One rear wall is needed a year for a box frame 256 mm wide, which stands on a robot and carries a removable deck with a netbook; the wiring inside must stay visible. From the middle of the wall's foot, the base plate has slots 5.4 mm wide centred at ±45 (30.4 long) and ±95 (20.4 long), and the deck, whose underside is 150 mm higher, has slots at ±51 (22.4 long) and M4 screws at ±90; both sheets are 5 mm thick, and side walls meet the front face at its ends. A camera post is bolted on with two M4 bolts at ±8, 48 mm up, which pull with about 40 N together when the camera is knocked, and a charging socket with an M12 thread and 11 mm flats sits 92 mm toward the robot's right, 82 mm up.

Clear acrylic sheet keeps the wiring in view, and every feature here lies in the plane of the wall, so one laser-cut outline makes the whole piece. The slots call for 5 mm sheet.

Four feet go down into the base plate and are cemented there. Two tabs locate the deck, with 0.2 mm of play on each side. They are 4.8 mm long, so they stay just below the faces of the 5 mm sheets.

The deck has to come off, so it isn't cemented. At ±90 mm a slot 4.5 mm wide runs down from the top edge and crosses a wider one that holds an M4 lock nut. The screw then pulls on a metal thread, with 12 mm of acrylic above the nut, and no thread is cut in a brittle edge.

The post's bolts pass through plain 4.5 mm holes. The socket's hole repeats its flats, so it can't turn while its nut is tightened.

The part in OpenSCAD (millimetres):

```openscad
// Rear upright, drawn lying flat.
//
// The origin is the middle of the wall's foot, on its rear face; x points to the robot's left, y up and z forward.
// The heights TOP, PLATE_TOP, DECK_TOP, DECK_Z, FOOT_BOLT_Z and the second figure of CAMERA_JACK_AT count from the floor.

$fn = 96;
eps = 0.01;

TOP = 78;
SHEET = 5;
FRAME_X = 128;
PLATE_TOP = TOP + SHEET;
DECK_TOP = 238;
DECK_Z = DECK_TOP - SHEET;
UPRIGHT_H = DECK_Z - PLATE_TOP;
REAR_FEET = [[30, 60], [85, 105]];  // along x
REAR_TABS = [[40, 62]];
REAR_SCREW = 90;
NUT_DEPTH = 12;  // from an upright's top edge to its captive nut
HOLE_M4 = 4.5;
BOLT_X = 8;
FOOT_BOLT_Z = 131;
CAMERA_JACK_AT = [-92, 165];
CAMERA_JACK_D = 12;
CAMERA_JACK_FLATS = 11;
SIDES = [1, -1];  // left, right

module patch(x0, x1, y0, y1) {
    translate([x0, y0]) square([x1 - x0, y1 - y0]);
}

// A wall with feet below, tabs above, and T-slots that hold the deck's M4 lock nuts.
module upright(start, end, feet, tabs, screws) {
    difference() {
        union() {
            patch(start, end, 0, UPRIGHT_H);
            for (f = feet)
                patch(f[0], f[1], -SHEET + 0.2, eps);
            for (t = tabs)
                patch(t[0], t[1], UPRIGHT_H - eps, UPRIGHT_H + SHEET - 0.2);
        }
        for (x = screws) {
            patch(x - HOLE_M4 / 2, x + HOLE_M4 / 2, UPRIGHT_H - NUT_DEPTH - 10, UPRIGHT_H + eps);
            patch(x - 3.6, x + 3.6, UPRIGHT_H - NUT_DEPTH - 5.4, UPRIGHT_H - NUT_DEPTH);
        }
    }
}

function twins(tabs) = concat(tabs, [for (t = tabs) [-t[1], -t[0]]]);

linear_extrude(SHEET)
    difference() {
        upright(-FRAME_X, FRAME_X, twins(REAR_FEET), twins(REAR_TABS), [-REAR_SCREW, REAR_SCREW]);
        for (side = SIDES)
            translate([side * BOLT_X, FOOT_BOLT_Z - PLATE_TOP])
                circle(d = HOLE_M4);
        // the charging socket's hole, with its flats
        translate([CAMERA_JACK_AT[0], CAMERA_JACK_AT[1] - PLATE_TOP])
            intersection() {
                circle(CAMERA_JACK_D / 2 + 0.1);
                square([2 * CAMERA_JACK_D, CAMERA_JACK_FLATS + 0.2], center = true);
            }
    }
```
